A robot's dark visor has a slotted ring for each eye. This part fills the right one with light; 150 a year.

Datum: centre of the head's tilt axis; x right, y back, z up.
- Visor: 1.7 mm acrylic. At y = −79 its outside is 210 wide, z −79 to 150, widest at 22, superellipse powers 2.6 above and 2.9 below. From there it closes forward as an ellipse, 36 deep, toward z = 30, while both powers ease to 2.
- Eye centre: x = 54, z = 65.
- Slots: two arcs, 3.5 wide on a 15.5 radius, 160° each between end centres, above and below. They must be filled flush.
- It is bonded behind the visor with a 0.1 mm glue line.
- A light board, 38 across, has its front at y = −90 and its screws 8 above and below the centre.
- The ring should glow evenly.

The front must match a domed surface at an off-centre spot, and the part must pass light. Printed PA12, left natural, does both without a tool.

The body is a 42 mm round plug. Its front follows the visor's inside, 0.1 mm back for the glue. Two arcs rise from it through the slots and end flush with the outer skin. They are 3 mm wide, so 0.25 mm stays free on each side for print and routing errors.

A solid plug would swallow much of the light. From behind, a ring-shaped channel, 25 mm inside and 37 outside, brings it close to the slots; it ends about 1.9 mm behind the glued face. It is cut after the arcs are added, so they start at its end, less than 4 mm behind the outer skin. Arcs that ran back through it to y = −93 would fill the middle 3 mm of its 6 mm width; the light would have 11 to 18 mm of PA12 to cross, and the ring would glow dimly and unevenly. The solid core shades the middle and carries two posts, 3 mm high, for the board. They start at y = −93, which puts the board's face at −90 and leaves room for its LEDs.

The model, in FreeCAD:

```python
"""Right eye. Bonded behind the visor; its two arcs fill the slots."""

import math
import FreeCAD as App
import Part
from FreeCAD import Vector


def sin(degrees):
    return math.sin(math.radians(degrees))


def cos(degrees):
    return math.cos(math.radians(degrees))


def tan(degrees):
    return sin(degrees) / cos(degrees)


BOND = 0.1  # glue line
FACE_Y = -70
RIM_T = 9
VISOR_Y, VISOR_T = FACE_Y - RIM_T, 1.7
VISOR_ROW, VISOR_BULGE, VISOR_POLE = (VISOR_Y, 105, 150, -79, 22, 2.6, 2.9), 36, 30
EYE_X, EYE_Z, EYE_R, EYE_W, EYE_BRIDGE = 54, 65, 15.5, 3.5, 10
EYE_BACK = -93
RING_D = 38
RING_LIFT = 3
RING_HOLES = [(0, -8), (0, 8)]
EYE_CHANNEL = 6
GLOW_WALL = 2
FRONT, BACK = Vector(0, -1, 0), Vector(0, 1, 0)


def on_face(x, y, z=0):
    """A point in the eye's frame: z forward from its back, y up."""
    return Vector(EYE_X + x, EYE_BACK - z, EYE_Z + y)


def arc_slot(radius, width, middle, half_angle):
    inner, outer = radius - width / 2, radius + width / 2
    start, end = middle - half_angle, middle + half_angle

    def at(r, angle, past=0):
        return on_face(r * cos(angle) - past * sin(angle), r * sin(angle) + past * cos(angle))

    edges = [
        Part.Arc(at(outer, start), at(outer, middle), at(outer, end)),
        Part.Arc(at(outer, end), at(radius, end, width / 2), at(inner, end)),
        Part.Arc(at(inner, end), at(inner, middle), at(inner, start)),
        Part.Arc(at(inner, start), at(radius, start, -width / 2), at(outer, start)),
    ]
    return Part.Face(Part.Wire([e.toShape() for e in edges]))


def spline(points, start, end):
    """A cubic spline through points at unit steps, with the full derivatives start and end."""
    n = len(points) - 1
    a, b = [start], [0.0]
    for i in range(1, n):
        b.append(1 / (4 - b[-1]))
        a.append(((points[i + 1] - points[i - 1]) * 3 - a[-1]) * b[-1])
    slopes = [end] * (n + 1)
    for i in range(n - 1, -1, -1):
        slopes[i] = a[i] - slopes[i + 1] * b[i]
    poles = [points[0], points[0] + start * (1 / 3)]
    for i in range(1, n):
        poles.append(points[i] * 2 - points[i + 1] + (slopes[i] * 2 + slopes[i + 1]) * (1 / 3))
    poles += [points[-1] - end * (1 / 3), points[-1]]
    curve = Part.BSplineCurve()
    curve.buildFromPolesMultsKnots(poles, [4] + [1] * (n - 1) + [4], [float(k) for k in range(n + 1)], False, 3)
    return curve.toShape()


def arch(y, half, rise, n, mid=0):
    """Half an outline across X at y, from -half over the crown to +half. n: 2 an ellipse, 3 full."""
    fine = [Vector(-half * cos(t) ** (2 / n), y, mid + rise * sin(t) ** (2 / n)) for t in (k / 2 for k in range(180))]
    fine.append(Vector(0, y, mid + rise))
    run = [0.0]
    for a, b in zip(fine, fine[1:]):
        run.append(run[-1] + (b - a).Length)
    right = [fine[0]]
    for k in range(1, 8):
        s = run[-1] * k / 8
        i = max(j for j, r in enumerate(run) if r <= s)
        right.append(fine[i] + (fine[i + 1] - fine[i]) * ((s - run[i]) / (run[i + 1] - run[i])))
    right.append(fine[-1])
    left = [Vector(-p.x, p.y, p.z) for p in reversed(right)]
    step = math.copysign(run[-1] / 8, rise)
    return spline(right + left[1:], Vector(0, 0, step), Vector(0, 0, -step))


def even(rows, count):
    """Rows at even steps, on curves that pass through the given ones and never overshoot them."""
    steps = [math.hypot(b[0] - a[0], max(abs(b[1] - a[1]), abs(b[2] - a[2]))) for a, b in zip(rows, rows[1:])]
    rates = [[(v - u) / h for u, v in zip(a, b)] for a, b, h in zip(rows, rows[1:], steps)]
    slopes = [rates[0], *([2 * p * q / (p + q) if p * q > 0 else 0 for p, q in zip(a, b)] for a, b in zip(rates, rates[1:])), rates[-1]]
    out = []
    for i in range(count):
        s, k = i * sum(steps) / (count - 1), 0
        while k < len(steps) - 1 and s > steps[k]:
            s, k = s - steps[k], k + 1
        t, h = s / steps[k], steps[k]
        out.append([(1 + 2 * t) * (1 - t) ** 2 * a + t * (1 - t) ** 2 * h * p + t * t * (3 - 2 * t) * b + t * t * (t - 1) * h * q for a, b, p, q in zip(rows[k], rows[k + 1], slopes[k], slopes[k + 1])])
    return out


def inset(row, wall):
    y, half, top, chin, *rest = row
    return (y, half - wall, top - wall, chin + wall, *rest)


def oval(y, half, top, chin, mid, above, below):
    return Part.Wire([arch(y, half, top - mid, above, mid), arch(y, half, chin - mid, below, mid)])


def dome(row, depth, pole):
    """Rows that close this one over depth, toward the height pole."""
    y, half, top, chin, mid, above, below = row
    return [(y + depth * math.sqrt(1 - f * f), half * f, *(pole + (z - pole) * f for z in (top, chin, mid)), 2 + (above - 2) * f, 2 + (below - 2) * f)
            for f in (0.995, 0.98, 0.93, 0.87, 0.8, 0.7, 0.6, 0.5, 0.4, 0.3, 0.2, 0.1)]


def visor_body(wall=0):
    """The visor's dome, or the room inside that wall. It runs on past the rim at 5 degrees of draft."""
    row = inset(VISOR_ROW, wall)
    skirt = inset((VISOR_Y + 10, *row[1:]), -10 * tan(5))
    rows = even(dome(row, wall - VISOR_BULGE, VISOR_POLE)[:0:-1] + [row, skirt], 24)
    return Part.makeLoft([oval(*r) for r in rows], True, False, False, 8)


def ring_seat():
    """Two posts for a light board, on the eye's back."""
    posts = [Part.makeCylinder(2.75, RING_LIFT, on_face(x, y), BACK) for x, y in RING_HOLES]
    return posts


def eye_arcs(width):
    """The two halves of an eye ring; the bridges between them hold the pupil."""
    return [arc_slot(EYE_R, width, middle, 90 - EYE_BRIDGE) for middle in (90, 270)]


eye = Part.makeCylinder(RING_D / 2 + 2, 30, on_face(0, 0), FRONT)
eye = eye.common(visor_body(VISOR_T + BOND))

visor = visor_body()
for arc in eye_arcs(EYE_W - 0.5):
    eye = eye.fuse(arc.extrude(FRONT * 30).common(visor))

# the light's channel, cut after the arcs so that they don't fill it
channel = Part.makeCylinder(EYE_R + EYE_CHANNEL / 2, 31, on_face(0, 0, -1), FRONT)
channel = channel.cut(Part.makeCylinder(EYE_R - EYE_CHANNEL / 2, 33, on_face(0, 0, -2), FRONT))
eye = eye.cut(channel.common(visor_body(VISOR_T + GLOW_WALL)))

for post in ring_seat():
    eye = eye.fuse(post)
for x, y in RING_HOLES:
    eye = eye.cut(Part.makeCylinder(1.7 / 2, 7, on_face(x, y, -RING_LIFT), FRONT))

result = eye
Part.show(result)
```
